We need the upper housing of a small gearshift servo. It covers the gears, guides the output, limits its swing and mounts the servo in the car. Heights are from the servo's underside; x runs from its middle toward the lead.

- Lower shell: rim at z 18.2, 36.5 x 16. Inside the rim a spigot, 34.4 x 13.9 and cut away round the screws, rises 1.6 into this housing.
- Car: mounting face z 22; four 4.2 grommet holes on 44 x 8.2, slotted 2.4 to the ends; 55 long at most.
- Output: x 9.25, journal 6.0 dia. at z 25.65, 5.9 at z 31.4. The horn sweeps above z 31.9.
- Output wheel: 13.45 dia., top z 25.65. On it stands a lug 2.4 high, 60° wide, radius 4.2 to 5.5, facing the lead at mid travel. Stop it at 90° each way against 0.2 N m.
- Gear pins: 1.2 dia., tops z 30, at x 0.35 and -7.15. Gears end below them at z 28.3 and 28.85.
- Third wheel: x 0.35, 11.5 dia., z 26 to 28.7. Its top is hollowed to 7.6 dia. round the hub, which ends at z 28.3.
- Screws: 1.6, from below on 33 x 12.6, ending at z 23.4.

Make 100,000 a year, for dust and damp.

The stops decide the material. At the lug's mean radius of 4.85 mm, 0.204 N m is about 42 N, so the case is moulded in 30% glass-filled nylon. Two ribs 1.2 mm thick hang from the roof, each tied to the side wall and to the output's bearing sleeve, with coves at both ends of the struck face. The sleeve is open between the ribs, where the third wheel passes.

The output bore narrows to 5.96 mm at its top, following the journal with 0.06 mm of play. It runs up through a 12 mm boss that ends at z 31.6, under the horn. Two roof sockets steady the gear pins; their 2.2 mm funnels find the pins as the case is lowered.

Side walls are 1 mm, which leaves the wheel about 0.2 mm a side. Ears 2 mm thick and 50 mm over their ends carry the slotted holes. Screw pilots run up solid corner posts. Below the ears the end walls lean the other way, to release from the mould.

CAD program (FreeCAD, mm):

```python
"""Top case."""

import math
import FreeCAD as App
import Part
from FreeCAD import Vector

LENGTH, WIDTH, CORNER = 36.5, 16, 1  # at the top seam
DRAFT = 0.5  # of the tall walls
RIB_DRAFT = 1  # of ears, raised roof and label rim
COVER_SEAM, TOP_SEAM = 4.3, 18.2  # the lower shell's two ends; this part stands on the upper one
SEAM_EDGE = 0.1  # the shells' edges are broken along both seams
TOP_WALL = 1
PILOT_FIT = 0.01
SHOULDER, SIDE_TOP, ROOF = 27, 30.3, 30.8
SIDE_FROM, SIDE_TO = -10, 10.2  # the level part of the side walls
STEP_RUN, STEP_DROP = 0.4, 0.9  # their step at the motor end
ROOF_WIDTH, ROOF_FROM, ROOF_TO = 13.6, -13.6, 16.8
ROOF_FOOT_FROM, ROOF_FOOT_TO = -17.6, 17.7  # at shoulder height
ROOF_WALL = 1.2
EDGE = 0.25  # radius of the outer edges
LABEL_FROM, LABEL_TO, LABEL_RIM, LABEL_HIGH = -12, -3.2, 0.6, 0.35
DIMPLE_X, DIMPLE_D, DIMPLE_DEEP, DIMPLE_PIP = -6, 2.2, 0.25, 0.9
OUTPUT_FROM_END, BOSS_D, BOSS_TOP = 9, 12, 31.6
OVER_EARS, EAR_WIDTH, EAR_Z, EAR_THICK, EAR_CORNER, EAR_COVE = 50, 15.5, 22, 2, 0.7, 0.4
MOUNT_X, MOUNT_Y, MOUNT_D, MOUNT_SLOT = 44, 8.2, 4.2, 2.4  # four slotted holes for servo grommets
NEST_FLOOR = 17.8
SCREW_X, SCREW_Y = 33, 12.6
SCREW_PILOT = 1.25
POST_R = 1.7  # of the corner posts
PILOT_TOP = 26.2
STAGE_1_FACE = 0.9  # motor to first gear
STAGE_2_CENTRES, STAGE_2_FACE = 7.5, 1.5  # first to second gear
STAGE_3_FACE = 2.7  # second to third gear
STAGE_4_CENTRES, STAGE_4_FACE = 8.9, 4.5  # third gear to output
LEVEL_GAP, END_PLAY = 0.35, 0.1  # between wheels that pass over each other; at each thrust face
THRUST_HIGH = 0.15
PIN_D = 1.2
PIN_TOP = 30
ROOF_BOSS_D = 3.4
LEAD_IN = 0.3
ROOF_MOUTH, ROOF_LEAD = 2.2, 0.4  # the funnels that catch the pins as the top case goes on
OUTPUT_X = LENGTH / 2 - OUTPUT_FROM_END
CENTRE_X = OUTPUT_X - STAGE_4_CENTRES
FAR_X = CENTRE_X - STAGE_2_CENTRES
FIRST_Z = NEST_FLOOR + THRUST_HIGH + END_PLAY  # the undersides of the three gears
SECOND_Z = FIRST_Z + STAGE_1_FACE + LEVEL_GAP
THIRD_Z = SECOND_Z + STAGE_2_FACE + LEVEL_GAP
WHEEL_4_TOP = THIRD_Z + STAGE_4_FACE
WHEEL_3_Z = WHEEL_4_TOP + LEVEL_GAP
THIRD_TOP = WHEEL_3_Z + STAGE_3_FACE
THIRD_HUB_TOP = THIRD_TOP - 0.4  # sunk, which leaves the roof a deeper socket
SECOND_TOP = THIRD_TOP + THRUST_HIGH
SPLINE_D = 5.9
JOURNAL_PLAY = 0.06  # on the diameter; the mould's inserts for all bearing seats are tuned to 0.02
SWING = 90  # each way
LUG_ANGLE = 60
SLEEVE_D, STOP_THICK = 7.9, 1.2  # the sleeve ends in the two stops, and is open between them toward the third gear
STOP_COVE_SLEEVE, STOP_COVE_WALL = 0.2, 0.6  # at both ends of a stop's struck face; the lug passes the first
UP = Vector(0, 0, 1)


def lean(height, angle=DRAFT):
    return height * math.tan(math.radians(angle))


def polar(radius, angle):
    return radius * math.cos(math.radians(angle)), radius * math.sin(math.radians(angle))


def section(arcs, z, inset=0.0):
    """The level wire along (x, y, radius, from, to) arcs, counterclockwise, with straight lines between them."""
    curves = []
    for x, y, radius, start, end in arcs:
        radius += inset if end < start else -inset  # hollow corners grow
        curves.append([Vector(x, y, z) + Vector(*polar(radius, a), 0) for a in (start, (start + end) / 2, end)])
    edges = []
    for curve, following in zip(curves, curves[1:] + curves[:1]):
        edges.append(Part.Arc(*curve).toShape())
        if curve[2].distanceToPoint(following[0]) > 1e-6:
            edges.append(Part.LineSegment(curve[2], following[0]).toShape())
    return Part.Wire(edges)


def rounded(length, width, radius, x=0.0, y=0.0):
    """The corner arcs of a rectangle about (x, y)."""
    a, b = length / 2 - radius, width / 2 - radius
    return [
        (x + a, y - b, radius, -90, 0),
        (x + a, y + b, radius, 0, 90),
        (x - a, y + b, radius, 90, 180),
        (x - a, y - b, radius, 180, 270),
    ]


def both_ends(arcs):
    """The arcs of the +x half, and the same turned to the other end."""
    return arcs + [(-x, -y, radius, start + 180, end + 180) for x, y, radius, start, end in arcs]


def oblong(x_from, x_to, y_from, y_to, z):
    """A level rectangle with sharp corners."""
    points = [(x_from, y_from), (x_to, y_from), (x_to, y_to), (x_from, y_to), (x_from, y_from)]
    return Part.makePolygon([Vector(x, y, z) for x, y in points])


def drafted(arcs, z, height, angle=DRAFT):
    """A level section drawn up by height (down, if negative), its sides leaning in by angle."""
    return Part.makeLoft([section(arcs, z), section(arcs, z + height, lean(abs(height), angle))], True, True)


def outline(z, inset=0.0, longer=0.0):
    """The case's section at height z. It is widest at the cover seam."""
    grow = lean(TOP_SEAM - COVER_SEAM) - lean(abs(z - COVER_SEAM)) - inset
    return section(rounded(LENGTH + 2 * (grow + longer), WIDTH + 2 * grow, max(CORNER + grow, 0.4)), z)


def room():
    """The inside of the shell at the top seam, between its walls and corner posts."""
    r = 0.3
    x, y = LENGTH / 2 - TOP_WALL - r, WIDTH / 2 - TOP_WALL - r
    post_x, post_y = SCREW_X / 2, SCREW_Y / 2
    beside_x, beside_y = post_x - POST_R - r, post_y - POST_R - r
    return both_ends([
        (beside_x, -y, r, -90, 0),
        (post_x, -post_y, POST_R, 180, 90),
        (x, -beside_y, r, -90, 0),
        (x, beside_y, r, 0, 90),
        (post_x, post_y, POST_R, 270, 180),
        (beside_x, y, r, 0, 90),
    ])


def ear_plan():
    """The ears' outline, with the slotted holes open to the ends."""
    r = 0.35
    end_x, hole_x = OVER_EARS / 2, MOUNT_X / 2
    off_y = MOUNT_SLOT / 2 + r
    off_x = math.sqrt((MOUNT_D / 2 + r) ** 2 - off_y ** 2)
    neck = math.degrees(math.atan2(off_y, off_x))
    corner_x, corner_y = end_x - EAR_CORNER, EAR_WIDTH / 2 - EAR_CORNER
    arcs = [(corner_x, -corner_y, EAR_CORNER, -90, 0)]
    for y in (-MOUNT_Y / 2, MOUNT_Y / 2):
        arcs += [
            (end_x - r, y - off_y, r, 0, 90),
            (hole_x + off_x, y - off_y, r, 90, 180 - neck),
            (hole_x, y, MOUNT_D / 2, -neck, neck - 360),
            (hole_x + off_x, y + off_y, r, 180 + neck, 270),
            (end_x - r, y + off_y, r, 270, 360),
        ]
    arcs.append((corner_x, corner_y, EAR_CORNER, 0, 90))
    return both_ends(arcs)


def screw_places():
    return [(x * SCREW_X / 2, y * SCREW_Y / 2) for x in (-1, 1) for y in (-1, 1)]


def turned(points, x=0.0, y=0.0):
    """The (radius, z) points turned about an upright axis."""
    wire = Part.makePolygon([Vector(x + r, y, z) for r, z in points + points[:1]])
    return Part.Face(wire).revolve(Vector(x, y, 0), UP, 360)


def bore(d, mouth, end, x=0.0, y=0.0, lead=LEAD_IN, angle=0.0):
    """An upright hole from its mouth to its end, where it is d across, with a lead-in."""
    wide = d / 2 + lean(abs(end - mouth) - lead, angle)
    return turned([(0, mouth), (wide + 0.6 * lead, mouth), (wide, mouth + math.copysign(lead, end - mouth)), (d / 2, end), (0, end)], x, y)


def roof_socket(x, mouth):
    """It slips over a gear pin's upper end."""
    r, floor = PIN_D / 2 + PILOT_FIT, PIN_TOP + END_PLAY
    return turned([(0, mouth), (ROOF_MOUTH / 2, mouth), (r, mouth + ROOF_LEAD), (r, floor), (0, floor)], x)


def side_profile(drop=0.0):
    """All that lies under the side walls' top edge, lowered by drop."""
    end = LENGTH / 2 + 1
    step_x, step_z = SIDE_FROM - STEP_RUN, SIDE_TOP - STEP_DROP
    motor_end = SHOULDER - (step_z - SHOULDER) / (LENGTH / 2 + step_x)
    cable_end = SHOULDER - (SIDE_TOP - SHOULDER) / (LENGTH / 2 - SIDE_TO)
    crest = [(end, cable_end), (SIDE_TO, SIDE_TOP), (SIDE_FROM + drop, SIDE_TOP), (step_x + drop, step_z), (-end, motor_end)]
    points = [(-end, 0), (end, 0)] + [(x, z - drop) for x, z in crest] + [(-end, 0)]
    wire = Part.makePolygon([Vector(x, -WIDTH, z) for x, z in points])
    return Part.Face(wire).extrude(Vector(0, 2 * WIDTH, 0))


def roof_block(foot, top, inset=0.0):
    """The raised middle of the roof, or with an inset the room under it."""
    wires = []
    for z in (foot, top):
        share = (z - SHOULDER) / (ROOF - SHOULDER)
        start = ROOF_FOOT_FROM + (ROOF_FROM - ROOF_FOOT_FROM) * share + 1.5 * inset
        end = ROOF_FOOT_TO + (ROOF_TO - ROOF_FOOT_TO) * share - inset
        half = ROOF_WIDTH / 2 + lean(ROOF - z, RIB_DRAFT) - inset
        wires.append(oblong(start, end, -half, half, z))
    return Part.makeLoft(wires, True, True)


def fillet_top(shape, z, radius):
    """Round all edges that lie at height z."""
    return shape.makeFillet(radius, [e for e in shape.Edges if abs(e.CenterOfMass.z - z) < 0.01])


def make_top_case():
    ceiling = ROOF - ROOF_WALL
    sleeve_foot, stop_angle = WHEEL_4_TOP + END_PLAY, SWING + LUG_ANGLE / 2

    walls = Part.makeLoft([outline(EAR_Z), outline(ROOF)], True, True)
    walls = walls.common(side_profile()).removeSplitter()
    crest = [e for e in walls.Edges if e.BoundBox.ZMin > SHOULDER - 1]
    walls = walls.makeFillet(EDGE, [e for e in crest if abs(e.CenterOfMass.x) > LENGTH / 2 - CORNER or abs(e.CenterOfMass.y) > WIDTH / 2 - CORNER])

    # under the ears the end walls lean the other way, to leave the core
    skirt = Part.makeLoft([outline(TOP_SEAM, SEAM_EDGE), outline(TOP_SEAM + SEAM_EDGE), outline(EAR_Z, longer=2 * lean(EAR_Z - TOP_SEAM))], True, True)

    roof = roof_block(SHOULDER, ROOF)
    roof = roof.makeFillet(0.15, [e for e in roof.Edges if e.BoundBox.ZMax > SHOULDER + 1])

    # the rim of the label field
    label_x = (LABEL_FROM + LABEL_TO) / 2
    pad = rounded(LABEL_TO - LABEL_FROM, ROOF_WIDTH - 0.06, 0.3, label_x)
    field = rounded(LABEL_TO - LABEL_FROM - 2 * LABEL_RIM, ROOF_WIDTH - 2 * LABEL_RIM, 0.3, label_x)
    label = drafted(pad, ROOF - 0.3, LABEL_HIGH + 0.3, RIB_DRAFT)
    label = label.cut(drafted(field, ROOF + LABEL_HIGH, -LABEL_HIGH, 10))
    label = fillet_top(label, ROOF + LABEL_HIGH, 0.12)

    ears = drafted(ear_plan(), EAR_Z, EAR_THICK, RIB_DRAFT)
    ears = fillet_top(ears, EAR_Z + EAR_THICK, 0.15)
    # coves at their roots
    cove_length, cove_width = LENGTH + 2 * EAR_COVE, WIDTH - 2 * CORNER
    coves = Part.makeBox(cove_length, cove_width, 2 * EAR_COVE, Vector(-cove_length / 2, -cove_width / 2, EAR_Z + EAR_THICK - EAR_COVE))
    for side in (1, -1):
        groove = rounded(2 * EAR_COVE, 2 * EAR_COVE, EAR_COVE - 0.05, side * (cove_length - 0.14) / 2, EAR_Z + EAR_THICK + EAR_COVE)
        groove = Part.Face(section(groove, -WIDTH / 2)).extrude(Vector(0, 0, WIDTH))
        coves = coves.cut(groove.rotated(Vector(0, 0, 0), Vector(1, 0, 0), 90))
    ears = ears.fuse(coves).removeSplitter()

    # for the gears
    chamber = side_profile(TOP_WALL).fuse(roof_block(EAR_Z, ceiling, TOP_WALL))
    chamber = chamber.common(drafted(room(), TOP_SEAM, ROOF - TOP_SEAM)).removeSplitter()

    # an open sleeve holds the output wheel down, and its two wings stop the lug
    stop_high = ceiling + 0.1 - sleeve_foot
    grow = lean(stop_high)
    hollow = SPLINE_D / 2 - 1  # the output bore clears the rest
    sleeve_end = stop_angle + 5  # within the wings
    sleeve = Part.makeCone(SLEEVE_D / 2, SLEEVE_D / 2 + grow, stop_high, Vector(OUTPUT_X, 0, sleeve_foot), UP, 2 * sleeve_end)
    sleeve = sleeve.rotated(Vector(OUTPUT_X, 0, 0), UP, -sleeve_end)
    sleeve = sleeve.cut(Part.makeCylinder(hollow, stop_high + 2, Vector(OUTPUT_X, 0, sleeve_foot - 1)))
    wing = Part.makeLoft([
        oblong(hollow - 0.5, WIDTH, 0, STOP_THICK, sleeve_foot),
        oblong(hollow - 0.5, WIDTH, -grow, STOP_THICK + grow, sleeve_foot + stop_high),
    ], True, True)
    wing = wing.rotated(Vector(0, 0, 0), UP, stop_angle).translated(Vector(OUTPUT_X, 0, 0))
    within = Part.makeBox(LENGTH, WIDTH - TOP_WALL, stop_high + 2, Vector(-LENGTH / 2, -(WIDTH - TOP_WALL) / 2, sleeve_foot - 1))
    wing = wing.common(within)
    stops = sleeve.fuse([wing, wing.mirror(Vector(0, 0, 0), Vector(0, 1, 0))]).removeSplitter()
    chamber = chamber.cut(stops).removeSplitter()
    for side in (1, -1):
        for cove, reach in (STOP_COVE_SLEEVE, SLEEVE_D / 2), (STOP_COVE_WALL, (WIDTH / 2 - TOP_WALL) / math.sin(math.radians(stop_angle))):
            x, y = polar(reach, side * stop_angle)
            corner = Vector(OUTPUT_X + x, y, (sleeve_foot + ceiling) / 2)
            edge = min(chamber.Edges, key=lambda e: e.CenterOfMass.distanceToPoint(corner))
            chamber = chamber.makeFillet(cove, [edge])

    boss = Part.makeCone(BOSS_D / 2, BOSS_D / 2 - 0.05, BOSS_TOP - ROOF, Vector(OUTPUT_X, 0, ROOF))
    boss = fillet_top(boss, BOSS_TOP, EDGE)

    case = walls.fuse([skirt, roof, label, ears]).removeSplitter()
    case = case.fuse(boss).removeSplitter()
    floor = ROOF - DIMPLE_DEEP
    case = case.cut(turned([(DIMPLE_PIP / 2 - 0.1, ROOF), (DIMPLE_PIP / 2, floor), (DIMPLE_D / 2 - 0.2, floor), (DIMPLE_D / 2, ROOF)], DIMPLE_X))
    case = case.cut(chamber).removeSplitter()
    case = case.cut(bore(SPLINE_D + JOURNAL_PLAY, sleeve_foot, BOSS_TOP, OUTPUT_X, angle=DRAFT))
    for x, mouth in (CENTRE_X, THIRD_HUB_TOP + END_PLAY), (FAR_X, SECOND_TOP + END_PLAY):  # sockets for the gear pins
        case = case.fuse(Part.makeCone(ROOF_BOSS_D / 2, ROOF_BOSS_D / 2 + 0.1, ceiling + 0.1 - mouth, Vector(x, 0, mouth))).removeSplitter()
        case = case.cut(roof_socket(x, mouth))
    for x, y in screw_places():
        case = case.cut(bore(SCREW_PILOT - 0.05, TOP_SEAM, PILOT_TOP, x, y, 0.4, DRAFT))
    return case.removeSplitter()


result = make_top_case()
Part.show(result)
```
